The lift motor of a benchtop soldering machine stands shaft down on top of this part, in line with a screw below.

Requirements, measured from the shaft's axis:
- Motor 42.3 square, 0.28 kg. Its centring spigot is 22 across and 2 high, with M3 threads 4.5 deep on a 31 square.
- The motor's face lies 10 above the underside of this part. A beam coupling 19 across turns 1 below that underside.
- The machine's column stands in front. It offers a groove 60 wide, 10.2 high and 1 deep, with its floor 25 from the axis. At half height M4 screws come through at x ±23 and reach 11 past the floor, and a 3 mm dowel at x 10 stands out 3.
- Torque up to 0.13 N·m; the screw's thrust goes elsewhere.
- The axis must repeat when the part is taken off and refitted.
- 300 a year.

Loads are slight here; what counts is where the shaft ends up. A milled 6061 plate, 10 mm thick to suit the groove, puts the spigot's bore and the column's dowel hole in one solid piece. The bore is 22.1 mm with a small lead-in on top, so the motor drops in and centres itself. The reamed 3 mm hole brings the plate back to the same place after service. Its angle is left to the groove: with 0.1 mm of play above and below, and 40 mm from the dowel to the plate's far end, it can tilt by 0.14° at most either way. That shifts the shaft up to 0.05 mm to either side 20 mm below the dowel, so up to 0.1 mm from one fitting to the next, which the beam coupling takes up.

The four motor screws come from below. Their heads are sunk 3.5 mm, which leaves 6.5 mm of plate under them. An M3 × 10 then enters the motor by 3.5 mm and can't bottom in its 4.5 mm thread.

The plate reaches 22 mm behind the axis, just past the motor's 21.15 mm, and its rear corners are rounded to 8 mm. Two M4 threads, 12.5 deep, hold it to the column.

CAD program (build123d, mm):

```python
"""Motor mount."""

import math
from typing import NamedTuple
from build123d import *

BLOCK_Y = 32
SCREW_Y = 78
GUIDE_H = 13
SEAT = 1  # depth of the column's groove that takes this plate
UPRIGHT_W = 60
UPRIGHT_T = 10
UPRIGHT_Y = BLOCK_Y + GUIDE_H - SEAT
SHELF_T = 10
SHELF_SCREWS = 46
SHELF_DOWEL_X = 10
DOWEL_D = 3
DOWEL_L = 8
DOWEL_SEAT = 5
SHELF_ROOT = UPRIGHT_Y + UPRIGHT_T - SEAT - SCREW_Y
MOTOR_HOLES = 31
PILOT_D = 22
PITCH = {3: 0.5, 4: 0.7, 5: 0.8, 6: 1}
CLEARANCE = {3: 3.4, 4: 4.5, 5: 5.5}
COUNTERBORE = {3: 6, 4: 7.5}
COUNTERSINK = {4: 9.2, 5: 11.4}
DRILL_POINT, LEAD_IN = 118, 0.5
UP = (0, 0, 1)
DOWN = (0, 0, -1)
FRONT = (0, -1, 0)
STANDING = (Align.CENTER, Align.CENTER, Align.MIN)
HANGING = (Align.CENTER, Align.CENTER, Align.MAX)


class Holes(NamedTuple):
    """Like holes that start in one face."""

    kind: str  # drilled, flat, reamed, tapped, counterbored or countersunk
    size: float  # the diameter, or the size of the screw
    face: tuple  # the way the face looks
    spots: list
    depth: float  # of the full diameter or of the thread
    blind: bool = False
    recess: float = 0  # depth of a counterbore

    @property
    def drill(self):
        """Diameter and depth of the drilled hole."""
        if self.kind == "tapped":
            return self.size - PITCH[self.size], self.depth + 3 * PITCH[self.size] * self.blind
        if self.kind == "reamed":
            return self.size - 0.2, self.depth + 1 * self.blind
        return CLEARANCE[self.size] if self.kind.startswith("counter") else self.size, self.depth

    def seats(self, place=Location(), lift=0):
        """Where the heads of their screws bear, lift above the face."""
        return [place * facing(spot, self.face) * Pos(Z=lift - self.recess) for spot in self.spots]


def facing(spot, way):
    return Plane(spot, z_dir=way).location


def corners(width, height, centre=(0, 0)):
    return [(centre[0] + i * width / 2, centre[1] + j * height / 2) for i in (-1, 1) for j in (-1, 1)]


def cut_holes(*groups):
    for holes in groups:
        d, depth = holes.drill
        with Locations(*[facing(spot, holes.face) for spot in holes.spots]):
            Cylinder(d / 2, depth, align=HANGING, mode=Mode.SUBTRACT)
            if holes.blind and holes.kind != "flat":
                with Locations((0, 0, -depth)):
                    Cone(0, d / 2, d / 2 / math.tan(math.radians(DRILL_POINT / 2)), align=HANGING, mode=Mode.SUBTRACT)
            if holes.kind in ("tapped", "reamed"):
                Cylinder(holes.size / 2, holes.depth, align=HANGING, mode=Mode.SUBTRACT)
            if holes.kind == "counterbored":
                Cylinder(COUNTERBORE[holes.size] / 2, holes.recess, align=HANGING, mode=Mode.SUBTRACT)
            if holes.kind == "countersunk":
                Cone(0, COUNTERSINK[holes.size] / 2, COUNTERSINK[holes.size] / 2, align=HANGING, mode=Mode.SUBTRACT)


def either(size):
    return -size / 2, size / 2


def rounded(points):
    """A polygon of (u, v) or (u, v, corner radius)."""
    with BuildSketch() as outline:
        Polygon(*[p[:2] for p in points], align=None)
        for u, v, radius in [p for p in points if len(p) > 2]:
            fillet(outline.vertices().sort_by_distance((u, v, 0))[0], radius)
    face = outline.face()
    return face if face.normal_at().Z > 0 else -face


SHELF_ROOT_HOLES = Holes("tapped", 4, FRONT, [(x, SHELF_ROOT, SHELF_T / 2) for x in either(SHELF_SCREWS)], 12.5, True)
SHELF_DOWEL = Holes("reamed", DOWEL_D, FRONT, [(SHELF_DOWEL_X, SHELF_ROOT, SHELF_T / 2)], DOWEL_L - DOWEL_SEAT + 1, True)
MOUNT_MOTOR_HOLES = Holes("counterbored", 3, DOWN, [(x, y, 0) for x, y in corners(MOTOR_HOLES, MOTOR_HOLES)], SHELF_T, recess=3.5)
PILOT_BORE = PILOT_D + 0.1
MOUNT_REACH = 22


def shelf_outline(reach):
    half = UPRIGHT_W / 2
    return rounded([(-half, SHELF_ROOT), (half, SHELF_ROOT), (half, reach, 8), (-half, reach, 8)])


def lead_in(d, spot, way):
    with Locations(facing(spot, way)):
        Cone(d / 2, d / 2 + LEAD_IN, LEAD_IN, align=HANGING, mode=Mode.SUBTRACT)


with BuildPart() as mount:
    extrude(shelf_outline(MOUNT_REACH), SHELF_T)
    Cylinder(PILOT_BORE / 2, SHELF_T, align=STANDING, mode=Mode.SUBTRACT)
    lead_in(PILOT_BORE, (0, 0, SHELF_T), UP)
    cut_holes(MOUNT_MOTOR_HOLES, SHELF_ROOT_HOLES, SHELF_DOWEL)

result = mount.part
```
